- Leads floating litter out of the tunnel between two hulls into a net, and carries that net. Heights from the keel, lengths aft of amidships.
- Tunnel: roof at 168; 246 mm wide there and about 256 mm at height 76, where its sides end. Water stands at about 87.
- Four M4 threads in the roof at 296 and 366, 108 mm either side of the centreline, with heads 1 mm proud.
- Net frame: its upright sides are 256 mm apart inside. Its top bar rests on this part's roof at 428 and takes an M4 screw there on the centreline. Lower down it hooks over two pins on the outside of this part, at 428 and height 51.
- Net's pull: 40 N aft under way. Lifted full, 98 N down at 450.
- Salt water; litter must not snag.
- 200 a year.

Three sides of a box are enough, since litter floats. I fold the chute from 1.2 mm aluminium 5052-H32: a roof 236 mm wide and two walls that end, with their lower flanges, at height 39, about 48 mm under water. It runs from 284 to 440, so the frame's pins and screw find metal at 428.

The walls stand inside the tunnel's sides. Wings at their front edges flare out by 20 degrees to close the gap, so litter slides in.

Thin free edges would flutter and cut, so the walls' lower and aft edges turn outward by 8.5 mm. That leaves 1.5 mm to the frame's sides. The roof's aft edge turns down and stiffens it just aft of the frame's screw. Left square, the roof's front edge, the wings' free edges and the flanges' own could still cut a hand, so they are broken by 0.3 mm at 45 degrees on both faces. The short edges left at the corners are still drawn square, and can cut too: the drawing must ask the same of them before the part is made.

With the full net lifted, each aft screw pulls 98 x 154/70/2 = 108 N. The screws lie 10 mm in from the walls' outer faces, so the load goes almost straight into the walls.

The part in build123d (millimetres):

```python
"""Chute. x runs aft from amidships; z = 0 is the roof's top face, at height 167 (CHUTE_Z)."""

from build123d import *

RIM_Z = 168
M4_HOLE = 4.5
NUT_HEAD = 1
CHUTE_X, CHUTE_W, CHUTE_H, CHUTE_T, CHUTE_R = (284, 440), 236, 125.5, 1.2, 1.2
TOW_X = 331
TOW_PITCH = 70
TOW_Y = 108
CHUTE_SCREWS = [(TOW_X + k * TOW_PITCH / 2, s * TOW_Y) for k in (-1, 1) for s in (-1, 1)]
CHUTE_Z = RIM_Z - NUT_HEAD
WING_FLARE, WING = 20, [(0, 27), (16, 27), (26, 87), (8, CHUTE_H), (0, CHUTE_H)]  # length and depth; the wings reach out to the tunnel's sides
CHUTE_LIP, AFT_LIP, FOOT_LIP = 8.5, (12, CHUTE_H - 2), (CHUTE_X[0] + 4, CHUTE_X[1] - 2)  # the walls' free edges are flanged outward: width, depths of the aft lip, ends of the lower one
ROOF_LIP = CHUTE_W - 12  # the roof's aft edge is flanged down over this width, just aft of the frame's top bar
FRAME_W = 260
FRAME_SCREW_X = 428
CLINCH_M4 = (5.4, 7.9, 2)
LUG_Z = 51
EDGE_BREAK = 0.3  # at 45 degrees, on both faces of the free edges


def chute_lip(length):
    """A flange that turns out toward +y from the lower edge of a wall; that edge runs along x, with its outer face on y = 0."""
    with BuildPart() as lip:
        with BuildSketch(Plane.YZ):
            with Locations((CHUTE_R, 0)):
                Circle(CHUTE_R + CHUTE_T)
                Circle(CHUTE_R, mode=Mode.SUBTRACT)
                Rectangle(CHUTE_LIP, CHUTE_LIP, align=Align.MAX, mode=Mode.INTERSECT)
            with Locations((CHUTE_R, -CHUTE_R)):
                Rectangle(CHUTE_LIP - CHUTE_R, CHUTE_T, align=(Align.MIN, Align.MAX))
        extrude(amount=length)
        ends = lip.edges().filter_by(Axis.Y).filter_by(lambda e: e.length > 2 * CHUTE_T)
        chamfer(lip.edges().filter_by(Axis.X).group_by(Axis.Y)[-1] + ends, EDGE_BREAK)
    return lip.part


(front, back), top = CHUTE_X, WING[0][1]
with BuildPart() as wing:  # about the axis of its bend
    with BuildSketch(Plane.YZ):
        with Locations((-CHUTE_R, -top)):
            Rectangle(CHUTE_T, CHUTE_H - top, align=Align.MAX)
    revolve(axis=Axis((0, 0, 0), (0, 0, -1)), revolution_arc=WING_FLARE)
    with BuildSketch(Plane.XZ.rotated((0, 0, -WING_FLARE)).offset(CHUTE_R)):
        Polygon(*[(-length, -depth) for length, depth in WING], align=None)
    extrude(amount=CHUTE_T)
    chamfer(wing.edges().filter_by(Axis.Z, reverse=True).filter_by(lambda e: e.length > 2 * CHUTE_T), EDGE_BREAK)
    with Locations((0, -CHUTE_R, -top)):  # its root keeps the wall whole behind the bend
        Box(CHUTE_T, CHUTE_T, CHUTE_H - top, align=(Align.MIN, Align.MAX, Align.MAX))
foot_lip = Pos(FOOT_LIP[0], CHUTE_W / 2, -CHUTE_H) * chute_lip(FOOT_LIP[1] - FOOT_LIP[0])
aft_lip = Pos(back, CHUTE_W / 2, -AFT_LIP[1]) * Rot(0, -90, 0) * chute_lip(AFT_LIP[1] - AFT_LIP[0])
roof_lip = Plane((back, -ROOF_LIP / 2, -CHUTE_T), (0, 1, 0), (-1, 0, 0)) * chute_lip(ROOF_LIP)
with BuildPart() as chute:
    with BuildSketch(Plane.YZ.offset(front)):
        RectangleRounded(CHUTE_W, 2 * CHUTE_H, CHUTE_R + CHUTE_T, align=(Align.CENTER, Align.MAX))
        offset(amount=-CHUTE_T, mode=Mode.SUBTRACT)
    extrude(amount=back - front)
    chamfer(chute.faces().sort_by(Axis.X)[0].edges(), EDGE_BREAK)  # the front edge, down to the wings
    split(bisect_by=Plane.XY.offset(-CHUTE_H), keep=Keep.TOP)
    for starboard in (Pos(front, CHUTE_W / 2 + CHUTE_R) * wing.part, foot_lip, aft_lip):
        add([starboard, starboard.mirror(Plane.XZ)])
    add(roof_lip)
    with Locations(CHUTE_SCREWS):
        Cylinder(M4_HOLE / 2, 4 * CHUTE_T, mode=Mode.SUBTRACT)
    with Locations((FRAME_SCREW_X, 0)):
        Cylinder(CLINCH_M4[0] / 2, 4 * CHUTE_T, mode=Mode.SUBTRACT)
    with Locations((FRAME_SCREW_X, 0, LUG_Z - CHUTE_Z)):
        Cylinder(M4_HOLE / 2, FRAME_W, rotation=(90, 0, 0), mode=Mode.SUBTRACT)

result = chute.part
```
